This part takes the torque from a joint's gear to the next link of a robot arm. Datum: the joint's parting plane, z = 0, with +z towards the link.

- Gear side: the turning ring of a crossed-roller bearing has its face at z = 0.5, a 22 mm bore, and six M4 threads on a 35 mm circle, 8.5 mm deep.
- The joint's fixed housing, 75 mm across, ends at z = -0.5.
- Link side: a ring with a 75 mm bore slides over your part and stops on it at z = 11. Six radial M4 screws come in through the ring at z = 6, the first 30 degrees from a 2 mm locating pin. They reach in to a radius of 31 mm. The pin stands in your part at a radius of 34.3 mm.
- A 6 mm cable tube on the axis is bonded in and ends at z = 4.

The peak torque is 37 N m, in both directions. Three to an arm, fifteen a year.

The job is to join two screw circles of very different size within 10.5 mm of height. The part is a shallow cup. Its 4.5 mm floor takes the six M4 screws into the bearing's ring, and its rim takes the radial ones. The pocket, 61 mm across and 6 mm deep, hides the 4 mm screw heads below the link's stop.

The rim is 7 mm thick, so the radial M4 screws have thread all the way to their tips, and the pin's hole fits in it too. A 21.95 mm spigot, 3.5 mm long, centres the cup in the bearing, and the outside is 74.95 mm to slide into the link's ring. The axis is bored 6.03 mm for bonding the tube.

At 37 N m each radial screw carries 37 / 0.0375 / 6 = 164 N, and each floor screw 352 N by friction.

It is turned from both ends in 6061-T6, then drilled on the mill and in a jig.

The part in FreeCAD (millimetres):

```python
"""Large output flange."""

import math
import FreeCAD as App
import Part
from FreeCAD import Vector

seat, gear, pilot = 75, 62, 22
web, flange = 5, 11
out_pcd = 35
ring_m, ring_z = 4, 6
dowel_r = 34.3
SPLIT = 0.5
FIT = 0.05
DOWEL_D = 2
TUBE_D = 6
PITCH = 0.7  # M4
CLEAR = 4.5  # M4
UP = Vector(0, 0, 1)


def circle_of(count, pcd, first=0):
    turns = [math.radians(first + 360 * k / count) for k in range(count)]
    return [(pcd / 2 * math.cos(t), pcd / 2 * math.sin(t)) for t in turns]


def chamfered(section):
    """A half section's points (r, z), with each (r, z, chamfer) broken."""
    points = []
    for k, (r, z, *chamfer_size) in enumerate(section):
        if not chamfer_size:
            points.append((r, z))
            continue
        for other in (section[k - 1], section[(k + 1) % len(section)]):
            share = chamfer_size[0] / math.dist((r, z), other[:2])
            points.append((r + (other[0] - r) * share, z + (other[1] - z) * share))
    return points


def turned(section):
    points = [Vector(r, 0, z) for r, z in chamfered(section)]
    face = Part.Face(Part.makePolygon(points + points[:1]))
    return face.revolve(Vector(0, 0, 0), UP, 360)


def blind_hole(d, length, drill_d, depth):
    """A cutter down from the origin: d wide for length, then the drill's end and point."""
    return turned([(0, 0.2), (d / 2, 0.2), (d / 2, -length), (drill_d / 2, -length),
                   (drill_d / 2, -depth), (0, -depth - 0.3 * drill_d)])


seat_r, pocket, pilot_r, tube = (seat - FIT) / 2, gear / 2 - 0.5, (pilot - FIT) / 2, (TUBE_D + 0.03) / 2
body = turned([(tube, web, 0.4), (pocket, web), (pocket, flange, 0.4), (seat_r, flange, 0.5), (seat_r, SPLIT, 0.5),
               (pilot_r, SPLIT), (pilot_r, -3, 0.5), (tube, -3, 0.4)])

# Clearance holes through the web
holes = [Part.makeCylinder(CLEAR / 2, web - SPLIT + 0.8, Vector(x, y, SPLIT - 0.6))
         for x, y in circle_of(6, out_pcd)]

# Reamed dowel hole
dowel = blind_hole(DOWEL_D, 4, DOWEL_D - 0.2, 5)
holes.append(dowel.translated(Vector(dowel_r, 0, flange)))

# Tapped holes round the seat; the half turn swaps x and z and keeps the cutter's seam above the web
tapped = blind_hole(ring_m, 8.5, ring_m - PITCH, 8.5 + 3 * PITCH)
tapped.Placement = App.Placement(Vector(seat / 2, 0, ring_z), App.Rotation(Vector(1, 0, 1), 180))
holes += [tapped.rotated(Vector(0, 0, 0), UP, 30 + 60 * k) for k in range(6)]

result = body.cut(holes)
Part.show(result)
```
